A lever swings 60° out of a module's face to plug and unplug a connector that needs 90 N over 4 mm, with at most 50 N by hand; 50,000 a year, indoors. From its pivot axis (mm), a 2.5 pin between cheeks 4.4 apart, the panel's face is 5.2 ahead, with a 2.8-wide slot; a wall stands 0.8 behind from 6.8 up; a lock bolt's back is 1.7 ahead, 24.2 to 30 up; and the shelf's lip lies 0.8 to 2.8 behind, its top 5.9 below, with a slot beyond it. Fully open, the lever must land on a horizontal edge 3.5 up, 10.3 or more behind; released, it must spring out about 18° and rest on the lip, driven by a torsion spring of 5.0 bore and 1.65 length, whose 0.4 wire hooks in 2.6 behind and 3.6 below.

Zinc die casting gives this outline in one shot, hard enough for tooth and heel, and paint finishes it. It is a flat plate 2.4 thick, parted on one face, with 1.5° of draft.

Below the pivot, the tooth stands 0.2 behind the lip and reaches 3.1 below its top. Shutting the lever pulls the module in. In front of the lip a heel, shaped to lie flat on it at 18°, pushes the module out 4.7 mm by 60°. The tooth's rear end is cut so that it lies flat on the stop edge when open.

With the hand 15.3 up and the lip 5.9 down, 90 N takes 90 x 5.9 / 21.2 = 25 N near home, before friction.

The blade's back is hollowed for a fingertip, under a tip 1.6 thick that the bolt covers. 50 N in the middle of that tip gives about 105 MPa, half of what zinc bears. A boss of 4.6 x 1.7 carries the spring, and three grooves mark the grip.

The part in CadQuery (millimetres):

```python
"""Handle. The origin is the pivot, in the left face; x runs to the rear, y up."""

from math import acos, atan2, cos, degrees, hypot, radians, sin
import cadquery as cq

CORNER_R = 0.5
RAIL_Z = 3.3
PANEL_D = 6
WALL = 2
PLAY = 0.2
STACK = 0.3
LIP, EJECT = 2, 4.7  # the lip's width behind the panel, and how far the handle moves the module
HANDLE_T = 2.4
HANDLE_PROUD = 3.5
HANDLE_TOP = 37.3
POP = 18
SWING = 60
GRIP_Z = 22
GRIP_PITCH = 2.5
CATCH_T, SCOOP, TAIL_TOP = 1.6, [(2, 20.5), (0.4, 27.5)], 15  # the blade's back is hollow for a fingertip
PIVOT = (5.2, 9.2)
PIN_D = 2.5
BOSS_R = 2.3
BOSS_L = 1.7
TOE, STOP_RISE = (9.9, 11.8), 3.5  # the open handle's stop face, from the pivot
SLIDER_Z = 36.3
BOLT_H = 5.8
BOLT_T = 1.4
TORSION_WIRE = 0.4
TORSION_R = 2.7
TORSION_WIND = 1100
HOOK_LEG = 2.5
HOOK_R = 1
TOOTH_Y = PANEL_D + LIP + PLAY


def rotated(x, y, angle):
    """The point (x, y), turned about the origin by this angle in degrees."""
    c, s = cos(radians(angle)), sin(radians(angle))
    return x * c - y * s, x * s + y * c


LEG_SEAT = (PANEL_D - PIVOT[0], TAIL_TOP + 1 - PIVOT[1])  # the front wall's edge over the handle's tail, from the pivot
LEG_LEAN = degrees(atan2(LEG_SEAT[1], LEG_SEAT[0]) - acos((TORSION_R + TORSION_WIRE / 2) / hypot(*LEG_SEAT)))
KNEE = rotated(TORSION_R, -HOOK_LEG - HOOK_R, -TORSION_WIND)
HOOK_AT = rotated(*KNEE, LEG_LEAN)


def moved(points, x, y):
    return [(x + u, y + v) for u, v in points]


def outline(corners, r=CORNER_R):
    """An outline with round corners."""
    return cq.Sketch().polygon([*corners, corners[0]]).vertices().fillet(r).reset()


def swung(y, z, angle):
    """The point of the shut handle that comes to (y, z) when it stands open at this angle."""
    u, v = rotated(y - PIVOT[0], z - PIVOT[1], -angle)
    return PIVOT[0] + u, PIVOT[1] + v


def cone(bottom_r, top_r, height, x=0, y=0, z=0):
    return cq.Solid.makeCone(bottom_r, top_r, height, cq.Vector(x, y, z))


y, z = PIVOT
tip, neck, throat = WALL + 0.1 + BOLT_T, SLIDER_Z - BOLT_H / 2 - 0.4, RAIL_Z + STACK
back = tip + CATCH_T
root, toe = (swung(y + reach, z + STOP_RISE, SWING) for reach in TOE)
heel = [(0, throat + 1), swung(PANEL_D + EJECT + PLAY, RAIL_Z - 0.7, SWING), swung(PANEL_D, RAIL_Z - 1.2, POP), swung(PANEL_D, throat, POP)]
tooth = [(TOOTH_Y, throat), (TOOTH_Y, PLAY), (toe[0] - 1, PLAY), toe, root]
tail = [(root[0] - 2, z), (back, TAIL_TOP)]
catch = [*SCOOP, (back, neck - 1), (back, HANDLE_TOP), (tip, HANDLE_TOP), (tip, neck)]
grip = [(0.3, neck), (-HANDLE_PROUD, neck - 4.5), (-HANDLE_PROUD, GRIP_Z - 2), (0, GRIP_Z - 7.5)]

handle = (
    cq.Workplane("XY", origin=(0, 0, HANDLE_T))
    .placeSketch(outline(moved(heel + tooth + tail + catch + grip, -y, -z)))
    .extrude(-HANDLE_T, taper=1.5)
    .faces("<Z")
    .edges()
    .fillet(0.35)
)
for i in range(3):
    handle = handle.cut(cone(0.8, 0.7, HANDLE_T, -y - HANDLE_PROUD - 0.3, GRIP_Z - z + i * GRIP_PITCH))

# carries the spring
handle = handle.union(cone(BOSS_R - 0.05, BOSS_R, BOSS_L, z=-BOSS_L))
handle = handle.cut(cone(PIN_D / 2 + 0.15, PIN_D / 2 + 0.05, BOSS_L + HANDLE_T, z=-BOSS_L))

# for the spring's hook
handle = handle.cut(cone(0.7, 0.6, HANDLE_T, *HOOK_AT))

result = handle
```
